A thin spring blade, 0.3 × 143 long, lies on the face of a post 8 wide. Your part holds it down evenly, so that it bends from a straight line.

Measured from the middle of the blade's length, the post has M4 threads at ±20 and ±60, on the centre line of its face. The blade has slots 4.5 wide there. The screws are 10 long with 7.6 heads, on lock washers 7 across and 1.2 thick. The heads, 2.2 high, may stand no more than 6.5 off the post's face, because a bowl slides past.

The blade is pushed away from the post with 50 N, at 12.4 beyond the face's edge. Everything sits in oil or resin with dirt. We need 1,500 a year.

Between screws 40 apart, only stiffness keeps the blade's root straight. The blade levers against the strip's edge with 50 × (12.4 + 8) / 8 = 128 N. In 2 mm thick 316, the sag between two screws is then about 0.006 mm.

That thickness puts the screw heads 5.7 off the post, inside the limit, and leaves 6.5 of thread engaged.

The outline is 8 × 143, the same as the post's face and the blade's length, so the bending line is the same all along. It is laser cut and tumbled, with 1 mm corner radii. Four plain 4.5 holes suffice, since the adjustment is in the blade's slots.

The part in OpenSCAD (millimetres):

```openscad
// Clamp strip.

$fn = 96;

GAP = 0.2;
TURNS = 114;
WIRE_W = 1;
WIRE_PITCH = WIRE_W + GAP;
OPEN_LENGTH = TURNS * WIRE_PITCH + GAP;
POST_SIDE = 8;
BLADE_OVERLAP = 3;
CLAMP_T = 2;
CLAMP_SCREWS = 4;
CLAMP_PITCH = 40;
CLAMP_HOLE = 4.5;
BLADE_LENGTH = OPEN_LENGTH + 2 * BLADE_OVERLAP;
CLAMP_STATIONS = [for (i = [0 : CLAMP_SCREWS - 1]) (i - (CLAMP_SCREWS - 1) / 2) * CLAMP_PITCH];
CORNER_R = 1;
eps = 0.01;

module clamp_strip() {
    difference() {
        linear_extrude(height = CLAMP_T)
            offset(r = CORNER_R)
                square([POST_SIDE - 2 * CORNER_R, BLADE_LENGTH - 2 * CORNER_R], center = true);

        for (s = CLAMP_STATIONS)
            translate([0, s, -eps])
                cylinder(d = CLAMP_HOLE, h = CLAMP_T + 2 * eps);
    }
}

clamp_strip();
```
